Oil for the topmost worm of a gear hobbing machine comes from a distributor below the column. This part carries it up. The origin is the bottom of the distributor's port, with z upward.
- Port: push-in, for 6 mm tube, 14 mm deep, facing up.
- Straight above it are a 30 mm hole at z 196 to 216, a 10 mm hole at 1,351 to 1,376 and an 8 mm hole at 1,376 to 1,466.
- Worm: 56 mm outside, along y, axis at x 110, z 1,461. Oil must drop on it at y 193, from no more than 10 mm above.
- A lid closes the room at z 1,531.
- A bearing sleeve of 90 mm diameter stands upright at x 35, y 128.
- Oil: at most 1 l/min at 2 bar.
- It must go in from above with the column already standing.
- 60 a year.

Everything below the worm's room is a straight drop through holes, the tightest of them 8 mm. So the pipe has one straight leg of about 1.5 m and all three bends at its top. It is lowered through the holes and pushed into the port in one movement.

It is bent from copper tube, 6 mm outside to suit the port, with a 1 mm wall. Copper bends easily to the 15 mm radius used here. At 2 bar the wall sees 0.2 x 4 / (2 x 1) = 0.4 MPa. Even the full 1 l/min flows through the 4 mm bore at only 1.3 m/s.

The top runs at z 1,523, which leaves 5 mm under the lid. It goes 110 mm along x first and then 193 mm along y, and so passes round the bearing sleeve. The last leg turns down and ends 5 mm above the worm's crest, so the oil lands on the thread.

CAD program (OpenSCAD, mm):

```openscad
// Oil riser, drawn in the machine's coordinates: the bottom of the distributor's
// port, the brief's origin, lies at x -255, y -128, z 404. The axes run the same way.

$fn = 96;
eps = 0.01;

PIPE_D = 6;
PIPE_WALL = 1;
PIPE_BEND = 15;
PIPE_SOCKET = 14;
PIPE_Y = -128;
DISTRIBUTOR_Z = 392;
OUTLET_X = -255;
DISTRIBUTOR_H = 26;
UPRIGHT_X = -145;
TOP_Z = 1865;
SCREW_Y = 65;
CAP_TOP = 1935;

// The corners of the pipe
OIL_RISER = [
    [OUTLET_X, PIPE_Y, DISTRIBUTOR_Z + DISTRIBUTOR_H - PIPE_SOCKET],
    [OUTLET_X, PIPE_Y, CAP_TOP - 8],
    [UPRIGHT_X, PIPE_Y, CAP_TOP - 8],
    [UPRIGHT_X, SCREW_Y, CAP_TOP - 8],
    [UPRIGHT_X, SCREW_Y, TOP_Z + 33]
];

function direction(a, b) = (b - a) / norm(b - a);

// A straight bar from a to b.
module run(a, b, d) {
    u = direction(a, b);
    translate(a)
        rotate([0, acos(u.z), atan2(u.y, u.x)])
            cylinder(d = d, h = norm(b - a));
}

// A quarter bend at a corner, from direction u into direction v.
module bend(corner, u, v, d, radius) {
    c = corner + radius * (v - u);
    w = cross(-v, u);
    multmatrix([
        [-v.x, u.x, w.x, c.x],
        [-v.y, u.y, w.y, c.y],
        [-v.z, u.z, w.z, c.z],
        [0, 0, 0, 1]
    ])
        rotate_extrude(angle = 90)
            translate([radius, 0])
                circle(d = d);
}

// A round bar along straight runs with bends between them; its ends reach out by extra.
module bent(points, d, radius, extra = 0) {
    last = len(points) - 1;
    for (i = [0 : last - 1]) {
        u = direction(points[i], points[i + 1]);
        run(points[i] + u * (i == 0 ? -extra : radius - eps),
            points[i + 1] - u * (i == last - 1 ? -extra : radius - eps), d);
    }
    for (i = [1 : last - 1])
        bend(points[i], direction(points[i - 1], points[i]),
             direction(points[i], points[i + 1]), d, radius);
}

module oil_pipe(points) {
    difference() {
        bent(points, PIPE_D, PIPE_BEND);
        bent(points, PIPE_D - 2 * PIPE_WALL, PIPE_BEND, extra = 1);
    }
}

oil_pipe(OIL_RISER);
```
